The two plastic halves of a wearable vacuum pump meet at a flat seam that must keep out water to IP67, and this part seals it; four screws hold the halves 1.15 mm apart. Seen from the dial's axis, the seam's outer edge is an arc through (±31.8, 23.5) and (0, 27.5), sides bowed through (±30.2, -20) to (±22, -59.5), and an arc through (0, -66.5), with R5 corners above and R11 below. The case wall is 2.2 mm thick, with the cover's locating lip about 0.1 mm inside it. Sweat and rain reach the seam, the case is opened for repairs, and 1,000 pieces a year are needed.

The seal has to close a flat gap at low screw force and survive reopening, so it is a loose flat ring of soft silicone and not a glued joint.

Sheet 1.5 mm thick is squeezed to the 1.15 mm gap, which is 23%. The ring follows the seam. It starts 0.2 mm inside the outer edge and ends at the wall's inner face, where the cover's lip keeps it in place. That leaves a band 2 mm wide.

The 0.2 mm is too little to hide the ring. Silicone keeps its volume, so the squeezed band grows to 2 x 1.5 / 1.15 = 2.6 mm. The lip stops it after 0.1 mm, so some 0.5 mm goes outward and the ring stands about 0.3 mm proud of the seam. It seals all the same; if it must not show, it has to start 0.6 mm inside the edge, as a band 1.6 mm wide that grows to 2.1 mm.

Such a narrow band is hard to cut cleanly with a steel rule, so it is laser-cut. This also needs no tool.

The part in build123d (millimetres):

```python
"""Case gasket."""

from build123d import *

CASE_TOP, CASE_SHOULDER, CASE_FLANK, CASE_HIP, CASE_BOTTOM = 27.5, (31.8, 23.5), (30.2, -20), (22, -59.5), -66.5
CASE_CORNERS = 5, 11
WALL = 2.2
GASKET_T = 1.5


def case_outline(z=0.0, inset=0.0):
    """The shield shape at the seam, drawn at the height z."""
    def other(point):
        return -point[0], point[1]

    with BuildSketch() as shield:
        with BuildLine():
            ThreePointArc(CASE_SHOULDER, (0, CASE_TOP), other(CASE_SHOULDER))
            ThreePointArc(other(CASE_SHOULDER), other(CASE_FLANK), other(CASE_HIP))
            ThreePointArc(other(CASE_HIP), (0, CASE_BOTTOM), CASE_HIP)
            ThreePointArc(CASE_HIP, CASE_FLANK, CASE_SHOULDER)
        make_face()
        if inset:
            offset(amount=-inset, kind=Kind.INTERSECTION)
        fillet(shield.vertices().group_by(Axis.Y)[-1], max(CASE_CORNERS[0] - inset, 0.8))
        fillet(shield.vertices().group_by(Axis.Y)[0], CASE_CORNERS[1] - inset)
    return Pos(0, 0, z) * shield.sketch


with BuildPart() as gasket:
    extrude(case_outline(0, 0.2), amount=GASKET_T)
    extrude(case_outline(0, WALL), amount=GASKET_T, mode=Mode.SUBTRACT)

result = gasket.part
```
